A video transmitter on top of a small quadcopter must be held down and shielded from knocks, outdoors. The datum is the centre of the deck below. The transmitter's board is 22 mm wide and 1 mm thick. Its top face is 6.1 mm up at the centre and rises rearward by 8 degrees; it runs from 19 mm ahead to 17 mm behind. Foam pushes it upward. A socket 4 mm high at the front and a button near 8 mm behind the centre must stay within reach, and 3 W of heat must get out. A coil beside the socket stands 3.2 mm high and ends 11.6 mm ahead of the centre; one beside the button stands 2.8 mm high. The parts between the coils, from 8 to 1 mm ahead of the centre, are 0.8 mm high. The 6.35 mm barrel of the aerial's socket leaves the rear edge at x 7.6 and needs holding from above; a landing loads it with about 20 N. A saddle on the deck, 6.35 mm wide and from 17.5 to 21.9 mm behind the centre, carries the barrel from below. Four M3 x 10 screws on a 30.5 mm square pass the 2 mm deck into standoffs. Fan lips of 52.8 mm radius, centred at x and y of ±56.6 mm, stay clear. The need is five a year.

Foam pushes the board up, so the cover has to be its upper stop: ledges 1 mm wide, under the front and rear parts of the roof, hold both its sides in a pocket with 0.2 mm of play. The roof follows the board's 8 degree slope.

ASA takes the sun and the transmitter's warmth. The front is open at the socket, and a window from 2.5 to 13 mm behind the centre gives access to the button; both let heat out. Between them an arched band, 1.4 mm thick, covers the low parts.

At the rear the roof flares into a higher arch. A notch 6.8 mm wide lets the barrel and its saddle in from below, and its crown clamps the barrel on the saddle, so most of the aerial's load goes to the deck and the screws and not to the solder.

The ears are 2.5 mm high in front and 4.5 mm behind, which leaves 5.5 and 3.5 mm of screw in the standoffs. The sides are trimmed 0.6 mm clear of the fan lips. It is printed on its base, with supports under the roof.

The model, in CadQuery:

```python
"""Transmitter cover. The transmitter's hood: an arched band, a flared arch at the rear, a window between them and an open front."""

import math
import cadquery as cq

DIAGONAL = 160
AXIS = DIAGONAL / 2 / math.sqrt(2)
DUCT_Z = 46
LIP_R = 52.8
FLOOR_T = 3
FLOOR_TOP = DUCT_Z + FLOOR_T
M3_CLEAR = 3.4
M3_WASHER_T = 0.5
STACK = 30.5
BOARD_T = 1.6
BOSS_H = 3.9
SPACER_H = 5
STANDOFF_H = 13
EYELET_L = 4.6
EYELET_FLANGE = 0.6
ESC_Z = FLOOR_TOP + BOSS_H
EYELET_Z = ESC_Z + BOARD_T + SPACER_H + EYELET_FLANGE
STANDOFF_Z = EYELET_Z + EYELET_L + M3_WASHER_T
DECK_Z = STANDOFF_Z + STANDOFF_H
STACK_AT = [(x * STACK / 2, y * STACK / 2) for y in (-1, 1) for x in (-1, 1)]
DECK_T = 2
DECK_REACH = 36.7
DECK_GAP = 0.6
DECK_TOP = DECK_Z + DECK_T
VTX_Z, VTX_TILT, VTX_W, VTX_FRONT, VTX_REAR, VTX_T = 86.3, 8, 22, -19, 17, 1
VTX_PLAY = 0.2
SMA_X = 7.6
SMA_D = 6.35
SMA_PLAY = 0.45
BAND_Y, WINDOW_Y, COVER_REAR = -10.6, (2.5, 13), 20.2
ROOF = (13.4, 2.6, 3.6)  # half width, height of the edge and of the crown
ARCH = (14.6, 3.1, 4.2)
ROOF_T, LEDGE, SKIRT_W, SKIRT_DROP = 1.4, 1, 19.4, 6.3
EAR_H, REAR_EAR_H, EAR_R, HEAD_ROOM, SILL_T = 2.5, 4.5, 3.8, 6.1, 1.8


def star(reach, radius, height):
    """The room between the four ducts, out to reach."""
    ducts = cq.Workplane("XY").rarray(2 * AXIS, 2 * AXIS, 2, 2).circle(radius).extrude(height)
    return cq.Workplane("XY").rect(2 * reach, 2 * reach).extrude(height).cut(ducts)


tilt = math.radians(VTX_TILT)
board = cq.Plane(origin=(0, 0, VTX_Z - DECK_TOP), xDir=(1, 0, 0), normal=(0, -math.sin(tilt), math.cos(tilt)))
room = VTX_W + 2 * VTX_PLAY


def across(y):
    return cq.Workplane(cq.Plane(origin=board.toWorldCoords((0, y, 0)), xDir=(1, 0, 0), normal=board.yDir * -1))


def outline(y, half, edge, crown):
    return (
        across(y)
        .moveTo(half, edge)
        .lineTo(SKIRT_W, -SKIRT_DROP)
        .lineTo(SKIRT_W, -12)
        .lineTo(-SKIRT_W, -12)
        .lineTo(-SKIRT_W, -SKIRT_DROP)
        .lineTo(-half, edge)
        .threePointArc((0, crown), (half, edge))
        .close()
    )


hollow = (
    outline(VTX_REAR + VTX_PLAY, ROOF[0], ROOF[1] - ROOF_T, ROOF[2] - ROOF_T)
    .extrude(VTX_REAR - BAND_Y + 1)
    .intersect(cq.Workplane(board).box(room - 2 * LEDGE, 60, 30))
    .union(
        cq.Workplane(board)
        .center(0, (VTX_FRONT + VTX_REAR) / 2)
        .rect(room, VTX_REAR - VTX_FRONT + 2 * VTX_PLAY)
        .extrude(-12)
    )
    .union(
        cq.Workplane(board)
        .center(0, sum(WINDOW_Y) / 2)
        .rect(room, WINDOW_Y[1] - WINDOW_Y[0])
        .extrude(10)
    )
)

flare = cq.Solid.makeLoft([outline(WINDOW_Y[1], *ROOF).val(), outline(COVER_REAR, *ARCH).val()])
ears = (
    cq.Workplane("XY")
    .center(0, -STACK / 2)
    .slot2D(STACK + 2 * EAR_R, 2 * EAR_R)
    .extrude(EAR_H)
)
sill = (
    cq.Workplane("XY")
    .center(0, VTX_FRONT - SILL_T + 6)
    .rect(room + 2 * SILL_T, 12)
    .extrude(EAR_H)
    .edges("|Z")
    .fillet(1.5)
)
web = cq.Workplane("XY").center(0, -STACK / 2 + 3).rect(STACK + 2 * EAR_R, 6).extrude(EAR_H)
rear_ears = cq.Workplane("XY").pushPoints(STACK_AT[2:]).circle(EAR_R).extrude(REAR_EAR_H)

part = (
    outline(WINDOW_Y[1], *ROOF)
    .extrude(WINDOW_Y[1] - BAND_Y)
    .union(cq.Workplane(obj=flare))
    .union(ears.union(sill).union(web))
    .union(rear_ears)
    .intersect(star(DECK_REACH, LIP_R + DECK_GAP, 20))
    .cut(hollow)
)

# The antenna's socket comes up through a notch in the rear wall, whose crown bears on it
part = part.cut(
    across(COVER_REAR + 1)
    .center(SMA_X, -(VTX_T + SMA_PLAY) / 2 - 6)
    .slot2D(12 + SMA_D + SMA_PLAY, SMA_D + SMA_PLAY, 90)
    .extrude(COVER_REAR + 1 - VTX_REAR)
)

for places, seat in ((STACK_AT[:2], EAR_H), (STACK_AT[2:], REAR_EAR_H)):
    heads = (
        cq.Workplane("XY", origin=(0, 0, seat))
        .pushPoints([(x + math.copysign(EAR_R, x), y) for x, y in places])
        .slot2D(2 * EAR_R + HEAD_ROOM, HEAD_ROOM)
        .extrude(15)
    )
    screws = cq.Workplane("XY").pushPoints(places).circle(M3_CLEAR / 2).extrude(seat)
    part = part.cut(heads).cut(screws)

result = part
```
